Inside the hollow knob of a spice rack is a screw that should be out of sight but within reach for cleaning. This part closes the knob's top. Heights are from the knob's rim.

- Rim: 76 mm outside, bore 71.4 mm, clear to 3.5 mm below the rim.
- In the bore are four pockets, 90° apart, 12.4° wide and 0.55 mm deep. Their roofs slope at 45° and start 0.95 mm below the rim.
- The screw head lies more than 15 mm down.
- The shelf above leaves 33 mm.
- It is touched whenever the rack is turned, so it must not rattle or rotate in the knob. The rack is lifted by the knob itself, not by this part.
- It goes on by hand without tools, and comes off with a table knife.
- Quantity: 100,000 a year.

It must feel solid yet come off, so I use a snap that stays under load. A shallow ABS dome, 14 mm high with a 1.7 mm wall, has a lip that enters the bore 3.3 mm deep with 0.25 mm across.

Four barbs stand 0.45 mm past the bore. Their 45° catches are placed to press 0.1 mm into the pockets' roofs, which draws the dome down and stops any rattle. About 0.35 mm stays engaged. At 12° wide, the barbs fill their pockets closely enough to stop the cover turning.

A notch in the edge, 8 mm wide, 1 mm high and 1.8 mm deep, takes the knife, and the sloped catches then let go. The edge sits 0.2 mm inside the knob's rim, so a small mismatch doesn't leave a lip to feel. The mould parts at the seam, with two slides below it for barbs and notch.

The part in CadQuery (millimetres):

```python
"""Knob cover. A dome that hides the screw; barbs on its lip snap into the knob, and a blade in the notch lifts it off."""

import math

import cadquery as cq

WALL = 2
FIT = 0.25  # across, between mouldings that plug together
KNOB_R = 38
COVER_H, COVER_EDGE, COVER_FILLET = 14, 3, 2.5
KNOB_BORE, COVER_WALL, COVER_LIP = 35.7, 1.7, 3.3
COVER_SNAP_Z, COVER_BARBS, COVER_BARB_ARC = 1.3, 4, 12
COVER_BARB = 0.45
PRY_W, PRY_H, PRY_DEPTH = 8, 1, 2  # a notch in the cover's edge, at the rear


def dome_mid(top, end):
    """The middle of an arc that leaves the axis level at height top and runs to end."""
    drop = top - end[1]
    r = (end[0] ** 2 + drop**2) / (2 * drop)
    half = math.asin(end[0] / r) / 2
    return r * math.sin(half), top - r + r * math.cos(half)


def circle_edges(body, radius):
    return body.edges("%CIRCLE").filter(lambda e: abs(e.radius() - radius) < 1e-3)


def barb(bore, z, arc, depth, ramp):
    """A short snap barb, centred on +x, on a wall that plugs into the bore. From below: catch, crest, lead-in."""
    r, crest = bore - FIT / 2, bore + depth
    low, high = z - ramp * (crest - r), z + 0.6 + 2.4 * (crest - r)
    return (
        cq.Workplane("XZ")
        .polyline([(r, low), (crest, z), (crest - 0.02, z + 0.6), (r, high), (r - 0.5, high), (r - 0.5, low)])
        .close()
        .revolve(arc, (0, 0, 0), (0, 1, 0))
        .rotate((0, 0, 0), (0, 0, 1), -arc / 2)
    )


lip_r, edge = KNOB_BORE - FIT / 2, (KNOB_R - 0.3, COVER_EDGE)
lip = [(lip_r, 0), (lip_r, 0.3 - COVER_LIP), (lip_r - 0.3, -COVER_LIP), (lip_r - 1.2, -COVER_LIP), (lip_r - 1.3, COVER_EDGE)]
hook = barb(KNOB_BORE, COVER_SNAP_Z, COVER_BARB_ARC, COVER_BARB, ramp=1).rotate((0, 0, 0), (1, 0, 0), 180)

cover = (
    cq.Workplane("XZ")
    .moveTo(0, COVER_H)
    .threePointArc(dome_mid(COVER_H, edge), edge)
    .polyline([(KNOB_R - 0.2, 0), *lip], includeCurrent=True)
    .threePointArc(dome_mid(COVER_H - COVER_WALL, lip[-1]), (0, COVER_H - COVER_WALL))
    .close()
    .revolve(360, (0, 0, 0), (0, 1, 0))
)
cover = circle_edges(cover, edge[0]).fillet(COVER_FILLET)
cover = circle_edges(cover, lip[-1][0]).fillet(WALL)

for i in range(COVER_BARBS):
    cover = cover.union(hook.rotate((0, 0, 0), (0, 0, 1), i * 360 / COVER_BARBS))

notch = cq.Workplane("XY", origin=(0, KNOB_R, 0)).box(PRY_W, 2 * PRY_DEPTH, PRY_H, centered=(True, True, False))
result = cover.cut(notch)
```
